The electrical box on a manure crawler needs a lid that also serves as its control panel. Datum: the front edge of the lid's underside, at mid-width.
- The box is 320 wide and 170 deep. Its top slopes down 15° to the rear, where the operator stands.
- Its rim ends 4 below the lid's underside and presses into a foam frame glued there.
- Four M4 screws enter the front and rear walls at ±100 from the middle, 12 below the lid's underside at that wall.
- Cable grommets in the front wall begin 21 below the datum. Leave them free.
- Panel cut-outs: rocker switch 42 × 22, meter 58 × 24, stop button 22.5 round, key switch 19.5 round with flats 17.5 apart.
- Rain and hose water must run off.
- The stop button gets hit hard.
- 300 a year.

A sloping flat panel with edges turned down all round sheds water and covers the joint. It is folded from 2 mm DC01, a soft sheet that bends cleanly. The thickness and the four skirts keep the panel stiff when the stop button is struck.

The front and rear skirts hang plumb although the panel slopes, so they lie along the box's walls and the screws go in square. They are 19 deep, which covers the screws at 12 and stops short of the grommets at 21. The side skirts clear the box by 2 on each side. From front to rear there is 0.5 of play for bends and paint, and the screw holes are 5.5 for M4.

The skirts do not meet at the corners. Each corner keeps a small open gap, so nothing needs welding, and the foam seals inside it.

All cut-outs sit in one row, 92 down the slope, and are laser-cut with the blank. The key switch's flats keep it from turning.

CAD program (CadQuery, mm):

```python
"""Box lid. Its underside is z = 0; the front and rear skirts hang plumb when it lies on the sloping box."""

from math import atan2, cos, degrees, radians, sin, tan
import cadquery as cq

LID_T = 2
REAR = 478
BOX_W = 320
BOX_D = 170
BOX_TOP = 402
LID_SLOPE = 15
LID_SKIRT = 19
LID_SCREW_X, LID_SCREW_DOWN = 100, 12
LID_PLAY, LID_HOLE = 0.5, 5.5  # room for the bends and the coat; the rear wall springs out to close it
LID_ROW = 92  # the controls' distance from the lid's front edge
MASTER_X, STOP_X, METER_X, KEY_X = -118, -44, 46, 116
MASTER_CUT, STOP_CUT, METER_CUT, KEY_CUT = (42, 22), 22.5, (58, 24), (19.5, 17.5)


def polar(centre, radius, angle):
    return centre[0] + radius * cos(radians(angle)), centre[1] + radius * sin(radians(angle))


def bearing_to(a, b):
    return degrees(atan2(b[1] - a[1], b[0] - a[0]))


def outline(points):
    """A polygon; a third number rounds its corner."""
    corners = [p[:2] for p in points]
    sketch = cq.Sketch().polygon(corners + corners[:1])
    for x, y, radius in (p for p in points if len(p) == 3):
        sketch = sketch.reset().vertices(cq.selectors.NearestToPointSelector((x, y, 0))).fillet(radius)
    return sketch.reset()


def folded(points, t):
    """The section of a folded sheet that lies to the left of the points, with inner radii of one thickness."""
    ways = [bearing_to(a, b) for a, b in zip(points, points[1:])]
    near, far = [points[0]], [polar(points[0], t, ways[0] + 90)]
    for point, before, after in zip(points[1:], ways, ways[1:]):
        turn = (after - before + 180) % 360 - 180
        near.append((*point, 2 * t if turn > 0 else t))
        far.append((*polar(point, t / cos(radians(turn / 2)), before + 90 + turn / 2), t if turn > 0 else 2 * t))
    return outline(near + [points[-1], polar(points[-1], t, ways[-1] + 90)] + far[::-1])


LID_PLACE = cq.Location((0, REAR, BOX_TOP), (1, 0, 0), -LID_SLOPE)
LID_L = (BOX_D + LID_PLAY) / cos(radians(LID_SLOPE))
BOX_REAR, BOX_REAR_TOP = REAR + BOX_D, BOX_TOP - BOX_D * tan(radians(LID_SLOPE))
LID_SCREWS = [(y, z - LID_SCREW_DOWN) for y, z in ((REAR, BOX_TOP), (BOX_REAR, BOX_REAR_TOP))]

down, half = -90 + LID_SLOPE, BOX_W / 2 + LID_T
front, rear = LID_T * tan(radians(45 + LID_SLOPE / 2)), LID_L - LID_T * tan(radians(45 - LID_SLOPE / 2))
key_hole = cq.Sketch().circle(KEY_CUT[0] / 2).rect(2 * KEY_CUT[0], KEY_CUT[1], mode="i")

part = (
    cq.Workplane("YZ")
    .placeSketch(folded([polar((0, 0), LID_SKIRT, down), (0, 0), (LID_L, 0), polar((LID_L, 0), LID_SKIRT, down)], LID_T))
    .extrude(half - LID_T, both=True)
)
sides = (
    cq.Workplane("XZ", origin=(0, front, 0))
    .placeSketch(folded([(-half, -LID_SKIRT + 1), (-half, 0), (half, 0), (half, -LID_SKIRT + 1)], LID_T))
    .extrude(front - rear)
)
part = part.union(sides)

for x, size in ((MASTER_X, MASTER_CUT), (METER_X, METER_CUT)):
    part = part.cut(cq.Workplane("XY").center(x, LID_ROW).rect(*size).extrude(LID_T))
part = part.cut(cq.Workplane("XY").center(STOP_X, LID_ROW).circle(STOP_CUT / 2).extrude(LID_T))
part = part.cut(cq.Workplane("XY", origin=(KEY_X, LID_ROW, 0)).placeSketch(key_hole).extrude(LID_T))

for y, z in LID_SCREWS:
    wall = cq.Plane(LID_PLACE.inverse * cq.Location((0, y, z), (1, 0, 0), 90))
    part = part.cut(
        cq.Workplane(wall)
        .pushPoints([(-LID_SCREW_X, 0), (LID_SCREW_X, 0)])
        .circle(LID_HOLE / 2)
        .extrude(2 * LID_T, both=True)
    )

result = part
```
